This part closes a toy robot's leg base and carries the turning body; the robot weighs 330 g. Datum: waist axis, z = 0 on top of the cage below, angles from +x.

- Cage: 1.8 mm bores at radius 27, at -56, -4, 64, 116, 184 and 236°.
- Hip posts: 2.6 mm pins, z -3.6 to 0, swinging; radius 28.5 at -90, 30, 150°, radius 21 at -30, 90, 210°.
- Body floor: underside z 5.5, radius 32.7, central spigot 19.2 mm.
- Drive pinion on the body: 10 teeth, module 0.8, shift +0.35, axis at radius 17.6, z 1.7 to 5.2, a moulding mark beneath. It turns 5.4 times per body turn and pushes with up to 11 N.
- Retaining ring: four inward lugs, 8 mm wide, at 45, 135, 225 and 315°, tops at z 4.6, reaching in to radius 32.85; bore radius 33.7.
- Cross: top at z -10.6, 1.8 thick, slides 4 mm each way along x on 2.75 mm slots centred at x = ±14.5.

50,000 a year, indoors.

The pinion fixes the teeth: 5.4 turns means 54 internal teeth, and 0.8 x (54 - 10)/2 = 17.6 mm matches its axis. With 2.85 mm in mesh, 11 N gives about 11/(2.85 x 0.8 x 0.3) = 16 MPa. ABS carries that, so teeth, bearing, sockets and snap rim can be one moulding.

The body runs in a hub bored 19.4 mm and stands on the hub's face, 0.15 mm clear of the rim, which keeps friction at a small radius. The 1.4 mm deck is dished under the pinion's path to leave its moulding mark 0.6 mm.

Six bosses hang below with 2.75 mm sockets, flared so that they find all the hip pins at once. Two hollow pillars end in 2.6 mm pins for the cross; their shoulders stop 0.15 mm above it and keep it down. Three screw holes and three locating pips meet the cage. The rim, radius 33.3, gives the lugs 0.45 mm to catch.

The part in CadQuery (millimetres):

```python
"""Gear ring. Here the cage's top, the brief's z = 0, lies at z = 59."""

import math
import cadquery as cq

PIN_DRAFT = 0.6
WALL = 1.5
CORNER = WALL / 2
CLOSE = 0.15  # running fit of the hip pins, on the diameter; also the gap above the cross
PILOT, SCREW_HOLE = 1.7, 2.4
AZIMUTHS = {"A": (-90, 30, 150), "B": (-30, 90, 210)}
HIP_R = {"A": 28.5, "B": 21.0}
HIP_Z, LINK_GAP = 34.5, 17.5
HIP_PIN = 2.6
HIP_NECK = 3.4
HIP_PIN_L = (4.0, 3.6)
RING_R = 34.7
BAND_R, RIM_R, DECK_Z, DECK_T = 32.8, 33.3, 59.0, 1.4
RIM_Z = (63.65, 64.35)
TABLE_Z = (64.5, 66.0)
SPIGOT_R = 9.6
THRUST_R = 11.4
CONE_Z = 43.5
POST_R = 27.0
POST_OFF = 26
POSTS = [a + s * POST_OFF for s in (1, -1) for a in AZIMUTHS["B"]]
LIFT_Z = (CONE_Z + WALL, 46.6)
CROSS_Z = (LIFT_Z[1], 48.4)
CROSS_PIN = 2.6
CROSS_PIN_X = 14.5
BIG_MODULE = 0.8
SMALL_TEETH = 10
RING_TEETH = 54
PINION_SHIFT = 0.35
TURN_PINION_Z = 60.7
PINION_GATE = 1.9
GATE_ROOM = 0.6  # from the drive pinion's underside, which has the moulding mark, to the dished deck


def polar(r, angle):
    return r * math.cos(math.radians(angle)), r * math.sin(math.radians(angle))


def lean(height, draft):
    return abs(height) * math.tan(math.radians(draft))


def turned(profile, at=(0, 0)):
    """A profile of corners (radius, height) revolved about the vertical through at."""
    return cq.Workplane("XZ").polyline(profile).close().revolve(360, (0, 0, 0), (0, 1, 0)).translate((*at, 0))


def pin(at, d, z0, z1, draft=PIN_DRAFT, tip=0.0, mouth=0.0):
    """A pin, boss or bore of diameter d at z0 that narrows by its draft toward z1, where tip chamfers it; mouth flares it at z0."""
    way, end = math.copysign(1, z1 - z0), d / 2 - lean(z1 - z0, draft)
    start = [(d / 2 + mouth, z0), (d / 2, z0 + way * mouth)] if mouth else [(d / 2, z0)]
    finish = [(end, z1 - way * tip), (end - tip, z1)] if tip else [(end, z1)]
    return turned([(0, z0), *start, *finish, (0, z1)], at)


def teeth(module, count, shift, z0, z1, thin, tip, root):
    """A spur gear of 20 degrees with a tooth on +x; thin comes off each tooth, tip and root are in modules from the shifted pitch circle."""
    pitch, angle = module * count / 2, math.radians(20)
    base, top, low = pitch * math.cos(angle), pitch + module * (shift + tip), pitch + module * (shift - root)
    middle = (low + top) / 2

    def involute(a):
        return math.tan(a) - a

    def half(r):
        width = module * (math.pi / 2 + 2 * shift * math.tan(angle)) - thin
        return math.degrees(width / (2 * pitch) + involute(angle) - involute(math.acos(min(base / r, 1))))

    def at(r, side, k):
        return polar(r, 360 * k / count + side * half(r))

    gear = cq.Workplane("XY", origin=(0, 0, z0)).moveTo(*at(low, -1, 0))
    for k in range(count):
        gear = (
            gear.threePointArc(at(middle, -1, k), at(top, -1, k))
            .lineTo(*at(top, 1, k))
            .threePointArc(at(middle, 1, k), at(low, 1, k))
        )
        if k < count - 1:
            gear = gear.lineTo(*at(low, -1, k + 1))
    return gear.close().extrude(z1 - z0)


def hips():
    return [(k, a) for k in "AB" for a in AZIMUTHS[k]]


def spacing(module, a, b):
    return module * (a + b) / 2


deck, (under, top), seat, bore = DECK_Z + DECK_T, RIM_Z, TABLE_Z[0], SPIGOT_R + 0.1

# the body runs in its hub and stands on it, clear of the rim
ring = turned([
    (bore - lean(seat - DECK_Z, 0.55), DECK_Z), (BAND_R - 0.1, DECK_Z), (BAND_R, under), (RIM_R, under),
    (RIM_R, top - 0.4), (RIM_R - 0.3, top), (BAND_R - 1.2, top), (BAND_R - 1.3, deck),
    (THRUST_R + 0.1, deck), (THRUST_R, seat), (bore + CORNER, seat), (bore, seat - CORNER),
])
ring = ring.edges("%CIRCLE").filter(lambda e: abs(e.Center().z - deck) < 0.01).fillet(0.4)

# the deck is dished along the drive pinion's way, clear of its moulding mark
track, floor = spacing(BIG_MODULE, RING_TEETH, -SMALL_TEETH), TURN_PINION_Z - GATE_ROOM


def dish(z, wide):
    low = z + floor - deck
    return turned([(track - wide, z), (track - wide + 0.6, low), (track + wide - 0.6, low), (track + wide, z)])


ring = ring.union(dish(DECK_Z, PINION_GATE + 1.4)).cut(dish(deck, PINION_GATE + 0.9))

# a flat on the rim sinks the gate's mark
ring = ring.cut(
    cq.Workplane("XY", origin=(BAND_R - 0.05, 0, under))
    .box(RING_R - BAND_R + 0.05, 16, top - under, centered=(False, True, False))
)

crown = turned([(20.6, deck), (24.3, deck), (24.25, deck + 3.15), (20.6, deck + 3.15)])
crown = crown.cut(teeth(BIG_MODULE, RING_TEETH, PINION_SHIFT, deck + 0.2, deck + 3.2, thin=-0.17, tip=1.2, root=0.85))
ring = ring.union(crown)

for k, a in hips():
    z = HIP_Z + LINK_GAP + HIP_NECK + 0.1
    ring = ring.union(pin(polar(HIP_R[k], a), 5.8, DECK_Z, z))
    # a funnel finds the hip post's pin
    ring = ring.cut(pin(polar(HIP_R[k], a), HIP_PIN + CLOSE, z, z + HIP_PIN_L[1], draft=0, mouth=0.9))

for side in (1, -1):  # these pins guide the cross, their shoulders keep it down
    at = (side * CROSS_PIN_X, 0)
    ring = (
        ring.union(pin(at, 5.2, DECK_Z, CROSS_Z[1] + CLOSE))
        .union(pin(at, CROSS_PIN, CROSS_Z[1] + CLOSE, CROSS_Z[0] + 0.1, draft=0, tip=0.4))
        .cut(pin(at, 2.6, deck, CROSS_Z[1] + 2.5))
    )

for a in POSTS[:3]:
    ring = ring.cut(pin(polar(POST_R, a), SCREW_HOLE, deck, DECK_Z))
for a in POSTS[3:]:
    ring = ring.union(pin(polar(POST_R, a), PILOT, DECK_Z, DECK_Z - 2.5, tip=0.3))

result = ring
```
